An incubator's cabinet is drilled for a door hinge at both top front corners, but the door hangs at the right, so the holes at the left have to be covered against dust and spills. Measured from the cabinet's left side and front face, the flat top there has two holes backed by M5 threads, 44 mm in and 18 and 42 mm back, and an open 14 mm cable hole 22 mm in and 30 mm back. The top surface ends 80 mm back, where the hood begins; the cover carries no load, stays in room air, and is needed 800 times a year.

The cable hole is the one that really needs covering, and the two M5 threads beside it are free to hold the cover. A flat plate of 51 x 54 mm does both jobs. It reaches 12.5 mm past the cable hole towards the cabinet's side and 20 mm past it to front and back.

Two 5.5 mm holes, 24 mm apart, give the M5 screws 0.25 mm of play all round. Their centres lie 9.5 mm from the nearest edge, so a screw head 9.5 mm across sits wholly on the plate.

It is laser-cut from 1.5 mm DC01 steel, without bends. Tumbling takes off the burrs, and powder coat protects the steel. The corners have a 3 mm radius, so they don't catch a cloth.

The model, in build123d:

```python
"""Blanking plate.

The origin lies on the cabinet's top surface, at its left side and 30 mm behind its front face.
x points out of the left side, y to the front and z up.
"""

from build123d import *

T = 1.5
BRACE_TAPS = [(-44, -12), (-44, 12)]
CUT = Mode.SUBTRACT


def rod(d, z0, z1, spots=((0, 0),), plane=Plane.XY, mode=Mode.ADD):
    with Locations(*[plane.offset((z0 + z1) / 2).location * Pos(*spot) for spot in spots]):
        Cylinder(d / 2, abs(z1 - z0), mode=mode)


def holes(d, spots, plane=Plane.XY, depth=6):
    rod(d, -depth, depth, spots, plane, CUT)


def plate(size, r, z0, z1, at=(0, 0), plane=Plane.XY, mode=Mode.ADD, taper=0):
    with BuildSketch(plane.offset(z0)) as outline, Locations(at):
        RectangleRounded(*size, r)
    extrude(outline.sketch, z1 - z0, mode=mode, taper=taper)


with BuildPart() as p:
    plate((51, 54), 3, 0, T, (-28, 0))
    holes(5.5, BRACE_TAPS)

result = p.part
```
